This part closes the front end of a forklift's right battery hood. The hood's skin, to which it is welded, runs through these points, given as x from the truck's centreline and z from the ground: 938/495, 938/580, 786/900 with a 40 mm radius, 575/900 and 475/1,174; the inner edge is at x 428, and above z 900 the front leans back by 32°. It seats on a frame with M6 threads at x 452, z 560 and z 850, and holds an emergency stop's bracket by two M6 screws at x 785, z 830 and z 870, backed by an 8 mm strip; a slap on the button brings 300 N, 50 mm out. The battery needs 45 cm² of free air opening that fingers can't enter, though a hose bracket covers the front from x 470 to x 610. Build 150 a year.

The outline follows the hood's skin, so laser cutting gives it directly in 2 mm DC01. One 32° fold just under z 900 makes the leaning upper part, and a small notch at the fold's end keeps the sheet from tearing there.

For air I cut seven slots, 160 long and 7 high, centred at x 640, z 700. A 12 mm finger doesn't pass. The hose bracket hides 50 mm of each, which leaves about 53 cm² open.

The stop button's slap makes 300 N x 50 mm = 15 N m, or 375 N on each of two screws 40 mm apart. Thin sheet would dent under that, so it has only 6.6 mm clearance holes, and the threads are in the strip behind. A 12 mm hole beside them takes the button's lead.

Two more clearance holes at x 452 hold the sheet to the frame.

The part in CadQuery (millimetres):

```python
"""Right hood front."""

from math import atan2, cos, degrees, radians, sin, tan
import cadquery as cq

CLEAR = {3: 3.4, 4: 4.5, 5: 5.5, 6: 6.6, 8: 9, 10: 11, 12: 13.5, 16: 17.5}
edge_break = 0.3  # on cut edges that a hand meets
body_y = 570
wall_t = 20
bulkhead_y = body_y - wall_t
skin_t = 2
skin_r = 3
top_z = 1180
skin_front = bulkhead_y - skin_t
hood_z, shoulder_z, door_half, deck_t, deck_y = 495, 900, 425, 8, 376
deck_z = top_z - deck_t
shoulder_r = 40
hood_line = [(938, hood_z), (938, 580), (786, shoulder_z), (575, shoulder_z), (475, deck_z + skin_t), (door_half + 3, deck_z + skin_t)]
hood_screw_x = 452
front_screws = (560, 850)
post_x = 785
post_z = 975
post_screws = (-145, -105)
post_lead_at = (735, 862)
lead_hole = 12


def setback(angle, r):
    return r * tan(radians(abs(angle)) / 2)


lean = degrees(atan2(bulkhead_y - deck_y - skin_t, hood_line[-1][1] - shoulder_z))
front_face = cq.Plane(origin=(0, bulkhead_y, 0), xDir=(1, 0, 0), normal=(0, -1, 0))
knee_z = shoulder_z - setback(lean, skin_r + skin_t)
slope_l = (hood_line[-1][1] - shoulder_z) / cos(radians(lean)) - setback(lean, skin_r + skin_t)

(x0, z0), (_, z1), (x2, _), (x3, _), (x4, _), (x5, _) = hood_line
flat = (
    cq.Workplane(front_face)
    .polyline([(x5, z0), (x5, knee_z), (x3 + 6, knee_z), (x3 + 6, knee_z - 4), (x3 + 10, knee_z - 4), (x3 + 10, shoulder_z), (x2, shoulder_z), (x0, z1), (x0, z0)])
    .close()
    .extrude(skin_t)
    .edges(cq.selectors.NearestToPointSelector((x2, bulkhead_y - skin_t / 2, shoulder_z)))
    .fillet(shoulder_r)
)

bend_y = skin_front - skin_r
bend = (
    cq.Workplane("XY", origin=(0, 0, knee_z))
    .moveTo(x5, skin_front)
    .rect(x3 + 6 - x5, skin_t, centered=False)
    .revolve(lean, (0, bend_y), (1, bend_y))
)

out_y, out_z = cos(radians(lean)), sin(radians(lean))
slope_face = cq.Plane(
    origin=(0, bend_y + (skin_r + skin_t) * out_y, knee_z + (skin_r + skin_t) * out_z),
    xDir=(1, 0, 0),
    normal=(0, -out_y, -out_z),
)
slope = (
    cq.Workplane(slope_face)
    .polyline([(x3 + 6, 0), (x5, 0), (x5, slope_l), (x4, slope_l)])
    .close()
    .extrude(skin_t)
)

slots = (
    cq.Workplane(front_face)
    .center(640, 700)
    .rarray(1, 22, 1, 7)
    .slot2D(160, 7)
    .extrude(skin_t)
)
cheek = flat.union(bend).union(slope).cut(slots)


def is_cut_edge(edge):
    """True for the edges along the sheet's outline and slots, not for those through its thickness or along the bend."""
    c = edge.Center()
    on_bend = x5 + 1 < c.x < x3 + 5 and knee_z - 1 < c.z < knee_z + skin_r + skin_t
    return abs(edge.Length() - skin_t) > 0.01 and not on_bend


# The cut edges are dressed with a hand grinder, before welding and coating.
cheek = cheek.edges().filter(is_cut_edge).chamfer(edge_break)

screws = (
    cq.Workplane(front_face)
    .pushPoints([(hood_screw_x, z) for z in front_screws] + [(post_x, post_z + z) for z in post_screws])
    .circle(CLEAR[6] / 2)
    .extrude(skin_t)
)
lead = cq.Workplane(front_face).moveTo(*post_lead_at).circle(lead_hole / 2).extrude(skin_t)

result = cheek.cut(screws).cut(lead)
```
